Closes the front of a countertop gas griddle and comes off for service. Datum: middle of the body's bottom front edge; z up.

- Body: 603 mm wide, 176 mm high, with a 37 mm flange down each side to fix to. A trough passes 1 mm above the body's top.
- Two control stems, 6.35 mm: x = -192 and 67, z = 82. Each carries an 80 mm dial, 2 mm in front of the panel, that needs a fixed zero mark above it.
- Two pilot screws, heads 7.5 mm: x = -109 and 150, z = 75, turned with a screwdriver while the panel is on.
- Two pilot windows, 80 × 34 mm, in a wall 155 mm behind: x = ±129.5, z = 103. Pilots are lit and watched through them.
- The valves behind need cooling air, let in high up.
- Greasy, wiped daily.
- 2,000 a year.

This is a face that people look at, wipe and reach through. Stainless 430 sheet, 1.2 mm thick, laser cut and folded, suits it without press tools.

- **Air:** the top edge is cut down over 536 mm, which leaves an opening 19 mm high below the body's top, about 100 cm². Its sill is folded 12 mm inward, so the long edge is stiff and not sharp.
- **Pilots:** one slot of 53 × 20 mm beside each dial serves match, eye and screwdriver. Centred at x = -122 and 137, z = 79.5, it takes in the pilot screw and starts 3.5 mm outside the dial.
- **Dials:** the stems pass 20 mm holes. A 4 mm hole 53 mm above each stem is the zero mark; it cannot wear off.
- **Fixing:** four tapping screws at x = ±287.5 enter the side flanges. The bottom edge folds 12 mm back under the body.
- **Edges:** raw laser cuts can cut a hand that wipes or reaches in, and the fold makes only the vent's long edge safe. So the slots, holes and outline are deburred on both faces, by about 0.2 mm, before the sheet is folded, while a brush machine still reaches them all.

The model, in FreeCAD:

```python
"""Front panel.

z counts from the counter, 102 mm below the body's bottom edge; y = 0 is the panel's face, 1.2 mm in front of the body.
Edges are drawn without their deburring, about 0.2 mm on both faces.
"""

import math

import FreeCAD as App
import Part
from FreeCAD import Vector

T = 1.2
HEAVY = 2
RELIEF = 3  # the vent's bend reliefs reach this far below the top of its sill
CLEAR = 5.5
WIDTH = 610
TOP_HALF = WIDTH / 2 - HEAVY  # half the width of the plate
TOP_PLAY = 1.5  # the welded top drops over the body with this much room
HALF = TOP_HALF - TOP_PLAY
BODY_TOP = 278
PANEL_Z, PANEL_FLANGE = 100, 12
VENT_W, VENT_Z = 536, 259
KNOB_X, KNOB_Z, INDEX_Z = (-192, 67), 184, 237
PANEL_SCREW_X, PANEL_SCREW_Z = 287.5, (124, 258)
SIGHT_L, SIGHT_H, SIGHT_DX, SIGHT_Z = 53, 20, 70, 181.5
FRONT_FLANGE = 37


def folded(end_z, bend_z, half):
    """Upright sheet from end_z to bend_z, folded back there into a flange."""
    s = 1 if end_z > bend_z else -1

    def point(y, h):
        return Vector(-half, y, bend_z + s * h)

    height = abs(end_z - bend_z)
    outer = 2 * T - 2 * T * math.sqrt(0.5)
    inner = 2 * T - T * math.sqrt(0.5)
    profile = [
        Part.LineSegment(point(0, height), point(0, 2 * T)),
        Part.Arc(point(0, 2 * T), point(outer, outer), point(2 * T, 0)),
        Part.LineSegment(point(2 * T, 0), point(PANEL_FLANGE, 0)),
        Part.LineSegment(point(PANEL_FLANGE, 0), point(PANEL_FLANGE, T)),
        Part.LineSegment(point(PANEL_FLANGE, T), point(2 * T, T)),
        Part.Arc(point(2 * T, T), point(inner, inner), point(T, 2 * T)),
        Part.LineSegment(point(T, 2 * T), point(T, height)),
        Part.LineSegment(point(T, height), point(0, height)),
    ]
    wire = Part.Wire([curve.toShape() for curve in profile])
    return Part.Face(wire).extrude(Vector(2 * half, 0, 0))


def slot(x, z, length, height):
    """Cutter for a level slot with round ends, centred on x and z."""
    r = height / 2
    dx = length / 2 - r
    profile = [
        Part.LineSegment(Vector(x - dx, 0, z - r), Vector(x + dx, 0, z - r)),
        Part.Arc(Vector(x + dx, 0, z - r), Vector(x + dx + r, 0, z), Vector(x + dx, 0, z + r)),
        Part.LineSegment(Vector(x + dx, 0, z + r), Vector(x - dx, 0, z + r)),
        Part.Arc(Vector(x - dx, 0, z + r), Vector(x - dx - r, 0, z), Vector(x - dx, 0, z - r)),
    ]
    wire = Part.Wire([curve.toShape() for curve in profile])
    return Part.Face(wire).extrude(Vector(0, T, 0))


def drill(x, z, diameter):
    """Cutter for a round hole through the sheet."""
    return Part.makeCylinder(diameter / 2, T, Vector(x, 0, z), Vector(0, 1, 0))


panel = folded(BODY_TOP, PANEL_Z, HALF)
vent = Part.makeBox(VENT_W, T, BODY_TOP, Vector(-VENT_W / 2, 0, VENT_Z - RELIEF))
panel = panel.cut(vent)
panel = panel.cut([slot(x + SIGHT_DX, SIGHT_Z, SIGHT_L, SIGHT_H) for x in KNOB_X])

sill = folded(INDEX_Z, VENT_Z, HALF - FRONT_FLANGE - 1)  # the vent's sill has a bend relief at each end
panel = panel.fuse(sill).removeSplitter()

holes = [drill(x, KNOB_Z, 20) for x in KNOB_X]
holes += [drill(x, INDEX_Z, 4) for x in KNOB_X]
holes += [drill(x, z, CLEAR) for x in (-PANEL_SCREW_X, PANEL_SCREW_X) for z in PANEL_SCREW_Z]
panel = panel.cut(holes).removeSplitter()

result = panel
Part.show(result)
```
